- The body of a prosthetic finger between knuckle and middle joint, 38 mm apart. Three in each hand, 600 a year.
- Datum: knuckle axis; x along the finger, y across.
- Knuckle: a drum 16.8 mm in diameter, 8.6 wide, on a 3 mm axle. It turns 90° inside this piece.
- Below the drum, in one piece with it: the housing of a worm, 8.6 wide. With the finger straight it reaches 14.7 below the axle and 5.7 in front of it; as the finger bends, it swings into this piece.
- Middle joint: 3 mm pin; the next segment, 12 high and 8.6 wide there, bends from 20° to 94° toward the palm.
- Steel drive lever: y 4.35 to 5.85, up to 12.2 high. Its two legs each spread by up to 0.65 under overload.
- On the other side: a moving link, y -4.35 to -5.35, and a strap 5.2 high, y -5.4 to -6.4. Lever and strap carry the drive's forces between the pins.
- Neighbouring fingers stand as close as 17 mm, centre to centre.
- Knocks, water, skin contact.

Steel pieces inside already carry the drive, so this one is a light housing that keeps them in place and gives the finger its shape. Its pockets lie side by side and open in different directions, which suits sintered PA12.

It is 14.8 mm wide, leaving over 2 mm to the closest neighbour, and about 16 high. The lever's pocket keeps 1.4 mm of wall at the side and allows for the legs' spread. Along its upper and lower edges, though, the rounded outside comes closer: corners of 3.6 mm would leave only 0.7, and 0.4 where the 0.3 mm grooves cross them, too thin to sinter soundly or to take a knock. So the outer corners are rounded by 2.6 mm, which leaves 1.1 mm there, and 0.8 under the grooves. With the index finger straight, these squarer corners would press up to 0.5 mm into the rubber brace round the knuckles, so its designer is asked for 0.6 mm more room at the upper corners of its slots. The strap's side keeps 0.9, enough for a cover that bears no drive load; grooves across it would leave only 0.6, so they stop short of the strap's pocket. Between them the middle is hollow.

At the root the segment is forked round knuckle, lever, link and strap, with 0.15 mm outside the lever and 0.1 outside the strap, and an arch on the back lets the drum show. The link's rear end, 4.8 mm across, swings round the axle at a radius of 4.3, and with the finger bent between 20° and 45° it would strike the top edge of a pocket 6 mm high by up to 0.1 mm. So the top of its pocket lies 6.4 mm above the axle, as far forward as x = 6, which leaves 0.3. At the far end a hood covers the middle joint from above and is open below, so the next segment can curl. The pin holes are 3.2 mm. A further hole in the link's side lets its pin be pushed in after assembly. Shallow grooves mark a grip sleeve.

The part in CadQuery (millimetres):

```python
"""Long first segment."""

import math
import cadquery as cq

KNUCKLE_ANGLE = 10
FIRST = {"long": 38, "short": 30.5}
FINGER_W, FINGER_H = 14.8, 16
ROOT_R, ROOT_ANGLE, CRANK_R, CRANK_ANGLE, LINK_PIN, JOINT_PIN = 4.3, 45, 5, -55, 2, 3
KNUCKLE_R = 8.4
KNUCKLE_HALF = 4.3
AXLE_D = 3
LEVER_Y = 4.35
LEVER_T = 1.5
LINK_T = 1
STRAP_R = 2.6
DETENT = (0.35, 0.6)
DETENT_PRELOAD = 0.3
DETENT_LEG, DETENT_HALF = 24.5, (5.7, 6.1)  # the legs' length, and the hairpin's half width at the noses and at the bend
ARCH_RIM = (1.3, 0.35)  # the line round the arch in which a knuckle shows: how far from its edge, and how wide


def polar(r, angle, centre=(0, 0)):
    return centre[0] + r * math.cos(math.radians(angle)), centre[1] + r * math.sin(math.radians(angle))


def belt(plane, a, ra, b, rb):
    """Two circles and the tangents between them."""
    way = math.degrees(math.atan2(b[1] - a[1], b[0] - a[0]))
    side = math.degrees(math.acos((ra - rb) / math.dist(a, b)))
    return (
        plane.moveTo(*polar(ra, way + side, a))
        .threePointArc(polar(ra, way + 180, a), polar(ra, way - side, a))
        .lineTo(*polar(rb, way - side, b))
        .threePointArc(polar(rb, way, b), polar(rb, way + side, b))
        .close()
    )


def rounded(width, height, radius, x):
    wire = cq.Workplane("XY").rect(width, height).val()
    return wire.fillet2D(radius, wire.Vertices()).moved(cq.Plane.named("YZ", (x, 0, 0)).location)


def side_view(y):
    """A plane for side views, drawn in x and z; a negative extrusion runs toward +y."""
    return cq.Workplane("XZ", origin=(0, y, 0))


def axle(at, r, y0, y1):
    return side_view(y0).moveTo(*at).circle(r).extrude(y0 - y1)


def block(x0, x1, y0, y1, z0, z1):
    return cq.Workplane("XY").box(x1 - x0, y1 - y0, z1 - z0, centered=False).translate((x0, y0, z0))


HUB_TOP = LEVER_Y + LEVER_T


def hairpin_edge(size, play=0.0, lift=0.0):
    """One side of a finger's lever, from the noses to the eye."""
    tip, bend = DETENT_HALF
    return [
        (-1.8, tip + lift + play),
        (14, bend + lift / 4 + play),
        (DETENT_LEG + 1 + play, bend + play),
        (DETENT_LEG + 5 + play, STRAP_R + play),
        (FIRST[size] + STRAP_R + play, STRAP_R + play),
    ]


SLOT = KNUCKLE_HALF + 0.2
JOINT_R, HOOD_R = 6, 7.3


def link_length(size):
    return math.dist(polar(ROOT_R, ROOT_ANGLE), polar(CRANK_R, CRANK_ANGLE, (FIRST[size], 0)))


def crank_pin(size, angle):
    """The link's front pin as seen from the first segment, at that knuckle angle."""
    root, joint = polar(ROOT_R, ROOT_ANGLE + angle), (FIRST[size], 0)
    span = math.dist(root, joint)
    crank = math.degrees(
        math.atan2(root[1], root[0] - joint[0])
        + math.acos((span ** 2 + CRANK_R ** 2 - link_length(size) ** 2) / (2 * span * CRANK_R))
    ) - 360
    return polar(CRANK_R, crank, joint)


def first_body(length, grow=0.0):
    # Rounder corners would thin the wall along the edges of the lever's pocket
    rows = [
        (-8, FINGER_W, FINGER_H, 2.6),
        (10, FINGER_W, FINGER_H + 0.4, 2.6),
        (length - 12, FINGER_W, FINGER_H + 0.2, 2.6),
        (length - 3, FINGER_W, FINGER_H, 2.6),
        (length + 7, 14.6, 15.6, 2.6),
    ]
    wires = [rounded(w + 2 * grow, h + 2 * grow, r + grow, x) for x, w, h, r in rows]
    return cq.Workplane(obj=cq.Solid.makeLoft(wires))


def finger_root():
    half = FINGER_W / 2 + 0.05
    return (
        cq.Workplane("XY")
        .polyline([(0, -half), (5, -half), (7.9, -SLOT), (7.9, SLOT), (5, half), (0, half)])
        .close()
        .revolve(360, (0, 0, 0), (0, 1, 0))
    )


def arch(grow):
    r = SLOT + 0.2 + grow
    return belt(cq.Workplane("XY", origin=(0, 0, 5.5)), (-10, 0), r, (KNUCKLE_R + 0.7 - SLOT, 0), r).extrude(4.5)


def make_first_segment(size):
    length, bed, lever_bed = FIRST[size], LEVER_Y + LINK_T + 0.15, HUB_TOP + 0.15
    sleeve = (11.5, length - 7.5)
    core = first_body(length, -0.3)

    limits = (
        finger_root()
        .union(belt(side_view(-9), (length - 14, 0), 8.6, (length, 0), HOOD_R).extrude(-18))
        .union(block(0, length - 14, -9, 9, -9, 9))
    )
    segment = first_body(length).intersect(limits)

    # edges of the grip sleeve, short of the strap's pocket
    for x in sleeve:
        groove = block(x - 0.25, x + 0.25, -9, 9, -9, 9).cut(core)
        segment = segment.cut(groove.cut(block(0, length, -10, 0, -STRAP_R - 0.9, STRAP_R + 0.9)))

    # the seam that shows beyond them
    for x0, x1 in ((5, sleeve[0]), (sleeve[1], length)):
        segment = segment.cut(block(x0, x1, -0.2, 0.2, 0, 9).cut(core))

    # the knuckle shows in this arch
    segment = segment.cut(arch(0)).cut(axle((0, 0), KNUCKLE_R + 0.4, -SLOT, SLOT))
    rim = arch(sum(ARCH_RIM)).intersect(block(6, 15, -9, 9, 0, 10)).cut(arch(ARCH_RIM[0])).cut(core)
    segment = segment.cut(rim)

    segment = segment.cut(block(-10, 3.5, -bed, lever_bed, -10, 10)).cut(block(-10, 15.6, -SLOT, SLOT, -10, 6.2))

    # link, whose rear end rises to 6.1 in here
    link = (
        side_view(-bed)
        .polyline([
            (-10, 6.4), (6, 6.4), (10, 5.5), (length + 10, 5.5),
            (length + 10, -10), (length - 7, -10), (length - 7, -6.3), (-10, -6.3),
        ])
        .close()
        .extrude(-(bed + 0.3 - SLOT))
    )
    segment = segment.cut(link)

    # strap
    strap = belt(side_view(-bed - LINK_T), (-10, 0), STRAP_R + 0.05, (length, 0), STRAP_R + 0.05)
    segment = segment.cut(strap.extrude(-(LINK_T + 0.1)))

    # lever
    half = hairpin_edge(size, 0.15, DETENT_PRELOAD + DETENT[0])
    lever = (
        side_view(SLOT - 0.3)
        .polyline([(x, -z) for x, z in half] + half[::-1])
        .close()
        .extrude(-(lever_bed - SLOT + 0.3))
    )
    segment = segment.cut(lever)

    # a hood covers the middle joint
    mouth = (
        side_view(-SLOT)
        .polyline([
            (length, 0), polar(12, 58, (length, 0)), (length + 12, -10),
            (length - 9.5, -10), (length - JOINT_R, 0),
        ])
        .close()
        .extrude(-2 * SLOT)
    )
    segment = (
        segment.cut(axle((length, 0), JOINT_R + 0.25, -SLOT, SLOT))
        .cut(mouth)
        .cut(block(17, length, -SLOT, SLOT, -5.5, 5.5))
    )

    return (
        segment.cut(axle((0, 0), AXLE_D / 2 + 0.1, -9, 9))
        .cut(axle((length, 0), JOINT_PIN / 2 + 0.1, -9, 9))
        .cut(axle(crank_pin(size, KNUCKLE_ANGLE), LINK_PIN / 2 + 0.15, -9, 0))
    )


result = make_first_segment("long")
```
